Dust must be kept out of the greased wedge chamber of a two-jaw gripper, and this cover closes it from above; 1,000 are needed a year. Measured from the centre of its seat, with Y along the jaws, it bridges a slot 12 mm wide, and M3 threads in the housing stand at X ±10, Y ±9 with 3.8 mm of thread. The seat is the floor of a recess 28.5 mm wide in X, 26.5 mm long in Y and 1.5 mm deep, with corners of 4.25 mm radius; the jaws' tops, which carry the fingers, stand 2.5 mm above that floor. The jaws' tails slide 0.3 mm below the seat and the wedge stops 0.5 mm below it; the jaws' raised parts start at Y ±13.5 when closed, and the full-height tails start at Y ±12.5 when open.

The open jaws and the recess fix the length: the edge must lie between 12.5 and 13.25 mm from centre, or it uncovers the chamber when the jaws open or does not fit the recess. I put it at 13 mm, which laps the open jaws' tails by 0.5 mm and leaves 0.25 mm to the end of the recess and 0.5 mm to the closed jaws.

The cover is flat, so it is laser-cut from stainless 304 sheet, drilled and countersunk in a jig, and passivated. It needs no paint that fingers or parts could scrape off.

The sheet is 2 mm thick because the M3 countersinks go 1.66 mm deep, and the heads must not stand up between the jaws. A width of 28 mm leaves 4 mm from the screw centres to the edge. The corners have a 4 mm radius. The underside is plain, since the tails pass only 0.3 mm below it.

The part in CadQuery (millimetres):

```python
"""Cover."""

import cadquery as cq

COVER_W = 28
COVER_L = 26
COVER_R = 4
COVER_T = 2
COVER_SCREW_X = 20
COVER_SCREW_Y = 18
CLEAR_M3, SINK_M3 = 3.4, 6.72  # ISO 10642

result = (
    cq.Workplane("XY")
    .box(COVER_W, COVER_L, COVER_T, centered=(True, True, False))
    .edges("|Z")
    .fillet(COVER_R)
    .copyWorkplane(cq.Workplane("XY", origin=(0, 0, COVER_T)))
    .rarray(COVER_SCREW_X, COVER_SCREW_Y, 2, 2)
    .cskHole(CLEAR_M3, SINK_M3, 90)
)
```
